A cable conduit arches over the elbow of a robot arm and must be held where it lands on the forearm.

- Fixing: two M6 screws, 32 mm apart, in a flat vertical face. The first is the datum, and the second lies in plus x.
- Load carried: a hinged conduit holder with a base of 40 × 126 mm and two M6 screws 104 mm apart. Its seat is level, 28 mm above the screws, with its centre at x = −16 and 88 mm out from the face. The line of its screws is turned 30° from square to the face, so that the outer screw lies toward plus x. The conduit's axis runs 38 mm above the seat.
- The holder's screws go in from above, and nobody can hold a nut below.
- The conduit pulls with up to 300 N at every swing, for years.
- Hose-down indoors; 400 a year.

One bend turns a vertical fixing into a level seat, so the bracket is an L of S235 plate, cut on the laser and bent once.

I take 6.35 mm plate for two reasons. It gives an M6 thread more than its own diameter in length, so the holder's screws go straight into the shelf without nuts. It also keeps the bend stiff: the conduit's axis lies 88 mm out from the screws and 66 mm above them, so 300 N can pull at up to 110 mm. On 98 mm less the two screw holes, that gives 33,000 / 570 = 58 MPa, low enough for endless swings.

The foot is 41 mm high and has two 6.6 mm holes. The shelf reaches 153 mm out from the face, past the holder's outer screw. The 98 mm of width take in both slanted threads, the nearer one 10 mm from its edge. The inside radius equals the plate's thickness. Powder coat protects it.

CAD program (CadQuery, mm):

```python
"""Elbow bracket. X and z count from the first screw; the fixing face lies at y = -125.76, and the shelf reaches toward minus y."""

import cadquery as cq

CLEARANCE = {3: 3.4, 4: 4.5, 5: 5.5, 6: 6.6, 8: 9, 10: 11, 12: 13.5, 16: 17.5, 20: 22, 24: 25}
COVER_FACE = -121
COVER_T = 4.76
BRACKET_PITCH = 32
BRACKET_T, BRACKET_Z, BRACKET_X, BRACKET_FOOT, BRACKET_BEND = 6.35, 28, (-52, 46), -13, 6.35  # from its first screw
ELBOW_CLAMP = (-16, -214)
ELBOW_CLAMP_TURN = 30
HOLDER_SCREWS = 52
HOLDER_BASE = (40, 126, 12)

BRACKET_Y = COVER_FACE - COVER_T
BRACKET_END = ELBOW_CLAMP[1] - HOLDER_BASE[1] / 2 - 2

inner_corner = (sum(BRACKET_X) / 2, BRACKET_Y - BRACKET_T, BRACKET_Z - BRACKET_T)

# the bent strip
bracket = (
    cq.Workplane("YZ", origin=(BRACKET_X[0], 0, 0))
    .polyline([
        (BRACKET_Y, BRACKET_FOOT),
        (BRACKET_Y, BRACKET_Z),
        (BRACKET_END, BRACKET_Z),
        (BRACKET_END, BRACKET_Z - BRACKET_T),
        (BRACKET_Y - BRACKET_T, BRACKET_Z - BRACKET_T),
        (BRACKET_Y - BRACKET_T, BRACKET_FOOT),
    ])
    .close()
    .extrude(BRACKET_X[1] - BRACKET_X[0])
    .edges("|X and >Y and >Z")
    .fillet(BRACKET_BEND + BRACKET_T)
    .edges(cq.selectors.NearestToPointSelector(inner_corner))
    .fillet(BRACKET_BEND)
)

# clearance holes for the fixing screws
bracket = (
    bracket.copyWorkplane(cq.Workplane("XZ", origin=(0, BRACKET_Y, 0)))
    .pushPoints([(0, 0), (BRACKET_PITCH, 0)])
    .circle(CLEARANCE[6] / 2)
    .cutThruAll()
)

# M6 tapped holes for the elbow clamp's holder
bracket = (
    bracket.copyWorkplane(cq.Workplane("XY", origin=(*ELBOW_CLAMP, BRACKET_Z)))
    .polarArray(HOLDER_SCREWS, ELBOW_CLAMP_TURN + 90, 360, 2)
    .circle(6 / 2)
    .cutThruAll()
)

result = bracket
```
